At each end of a transformer core, two M20 studs pull a pair of clamps together across the yoke. Design the block that sits on these studs beside the outer leg and keeps the leg from sliding lengthwise.

Datum: the leg's outer edge. The stud axes lie 41 mm beyond it, 120 mm apart in height. The clamps are 230 mm high. Their insulated faces close onto the steel stack, which is 234 mm thick; all the clamping force must go into the steel. The leg touches the block over a band 70 mm deep. Allow a lengthwise push of 20 kN in transport. The tank wall is 151 mm from the leg's edge.

The block must not connect studs and core sheets electrically. It lives in hot ester and is dried under vacuum first. We need 600 a year.

The block has to insulate, survive hot ester and bear on sheet edges, which points to laminated pressboard. It is sawn from thick stock and drilled, with no tooling.

Its length between the clamps matters most. At 228 mm it is 6 mm shorter than the stack, so the studs squeeze the steel and never the block, even if the stack presses down a little.

It is 82 mm wide, twice the 41 mm from leg to stud, so it fits either way round and touches the leg. Two 20.5 mm holes, 120 mm apart, slide over the studs and leave about 31 mm of board between stud and sheets. The height of 200 mm stays inside the clamps.

The 20 kN spreads over 70 × 200 mm, 1.4 MPa, and bears on the two studs at 2.2 MPa.

The model, in FreeCAD:

```python
"""Core stop. Sits on the yoke studs, against an outer leg. It is shorter than the stack is thick, so that the studs press the sheets alone.

The origin lies midway between the stud axes, on one end face: y is up, z runs along the studs, and the leg's outer edge is at x = -41 or, turned round, x = 41."""

import FreeCAD as App
import Part
from FreeCAD import Vector

PACKETS = ((250, 35), (230, 60), (200, 83), (160, 102), (110, 117))  # strip width, and depth from the middle
CORE_W, CORE_HALF = PACKETS[0][0], PACKETS[-1][1]
LEG_PITCH = 484
CLAMP = (1380, 230, 85)
YOKE_BOLT_Y = 650
YOKE_BOLT_PITCH = 120
STOP_PLAY = 6

wide = 2 * (YOKE_BOLT_Y - LEG_PITCH) - CORE_W
high = CLAMP[1] - 30
thick = 2 * CORE_HALF - STOP_PLAY

block = Part.makeBox(wide, high, thick, Vector(-wide / 2, -high / 2, 0))

# Through holes
holes = [
    Part.makeCylinder(20.5 / 2, thick + 2, Vector(0, y, -1))
    for y in (-YOKE_BOLT_PITCH / 2, YOKE_BOLT_PITCH / 2)
]

result = block.cut(holes)
Part.show(result)
```
